Beside the door of a control cabinet a narrow fixed strip carries the main isolator and the reset button. It must stay in place when the door is open.

Datum: the door's edge, the floor, and the front face of the door. The cabinet's end begins 101 mm from the door's edge; the top is at 2,000 mm. Four round M6 bosses of Ø20 end 2 mm behind the front, at 26 and 76 mm across and at heights of 28 and 1,972.

Isolator and button each have a 22 mm threaded collar and go on the line at 51 mm, at heights of 1,400 and 1,200. The bodies behind are up to 52 mm wide and 60 deep.

The door's two locks, at heights of 500 and 1,500, must catch on this strip. Their cams swing 16 mm past the door's edge, with the catching face 32.1 mm behind the front. An earth connection is needed. 40 a year.

The locks set the depth. If the strip is a pan whose flange beside the door is 31 mm deep, each cam closes 1.1 mm behind the flange's edge, and no separate striker is needed. The other three flanges are 32 mm deep.

With 32 mm there too, the gap would be only 0.1 mm. Powder of 0.08 mm on the door's face and as much on the flange's edge take 0.16 mm, and a fold strays by 0.3 mm, so a cam could strike the edge instead of passing behind it. With 31 mm at least 0.6 mm is left. The cams pass the door's own flange too, so I ask the door's designer to bring that down from 32 to 31 mm as well; until then a cam can still strike it.

The pan is 97 mm wide, which leaves 2 mm to the door and 2 mm to the cabinet's end. It runs from 4 to 2,000 mm high. Inside the flanges 93 mm remains, enough for the 52 mm switch body.

I fold it from 2 mm DC01. Flanges on all four sides stiffen a strip that is twenty times as long as it is wide and that gets pushed at every reset. They stop short of the corners, so they do not collide when folded.

Four Ø7 holes meet the bosses, and two Ø22.5 holes take the collars. The earth stud is welded on behind and masked when the panel is powder-coated, so that its contact stays bare.

The part in CadQuery (millimetres):

```python
"""Switch panel. x points forward, and the door's front face is at 396; y runs from the door toward the cabinet's end, and the door's edge is at 984; z is the height above the floor."""

import cadquery as cq

GUARD_H = 2000
SKIN = 2
BEND_R = 2
END_PLATE = 8
CABINET_L = 1170
CABINET_RETURN = 85
FRONT_X, FRONT_D, DOOR_END = 396, 32, 985
ISOLATOR_AT = (1035, 1400)
RESET_AT = (ISOLATOR_AT[0], 1200)  # pressed from outside the robot's cell, with all of it in view
FRONT_RAIL = 40
FRONT_RAILS = (END_PLATE + FRONT_RAIL / 2, GUARD_H - END_PLATE - FRONT_RAIL / 2)
FRONT_SCREWS = [(y, z) for y in (1010, 1060) for z in FRONT_RAILS]


def block(x, y, z):
    """A box between pairs of coordinates."""
    return cq.Workplane("XY", origin=(x[0], y[0], z[0])).box(
        x[1] - x[0], y[1] - y[0], z[1] - z[0], centered=False
    )


def front_panel(start, end, notch=7, trim=0):
    """A pan with four flanges, from start to end across the cabinet's front. notch, trim: what its flanges are cut back at the ends, and its first flange along the edge."""
    low, high, back = 4, GUARD_H, FRONT_X - FRONT_D
    inside = FRONT_X - SKIN
    web = block((inside, FRONT_X), (start + 4, end - 4), (low + 4, high - 4))

    # upright flanges
    z = (low + notch, high - notch)
    sides = (
        block((back, FRONT_X), (start, end), z)
        .edges("|Z and >X").fillet(BEND_R + SKIN)
        .cut(
            block((back, inside), (start + SKIN, end - SKIN), z)
            .edges("|Z and >X").fillet(BEND_R)
        )
    )
    if trim:
        sides = sides.cut(block((back, back + trim), (start, start + SKIN), z))

    # bottom and top flanges
    y = (start + notch, end - notch)
    ends = (
        block((back, FRONT_X), y, (low, high))
        .edges("|Y and >X").fillet(BEND_R + SKIN)
        .cut(
            block((back, inside), y, (low + SKIN, high - SKIN))
            .edges("|Y and >X").fillet(BEND_R)
        )
    )
    return web.union(sides).union(ends)


def drill(points, d):
    """Holes through the front skin."""
    return (
        cq.Workplane("YZ", origin=(FRONT_X, 0, 0))
        .pushPoints(points)
        .circle(d / 2)
        .extrude(-SKIN)
    )


panel = front_panel(DOOR_END + 1, CABINET_L - CABINET_RETURN - 2, trim=1)  # the locks' cams pass behind the flange beside the door
panel = panel.cut(drill(FRONT_SCREWS, 7))
panel = panel.cut(drill([ISOLATOR_AT, RESET_AT], 22.5))

result = panel
```
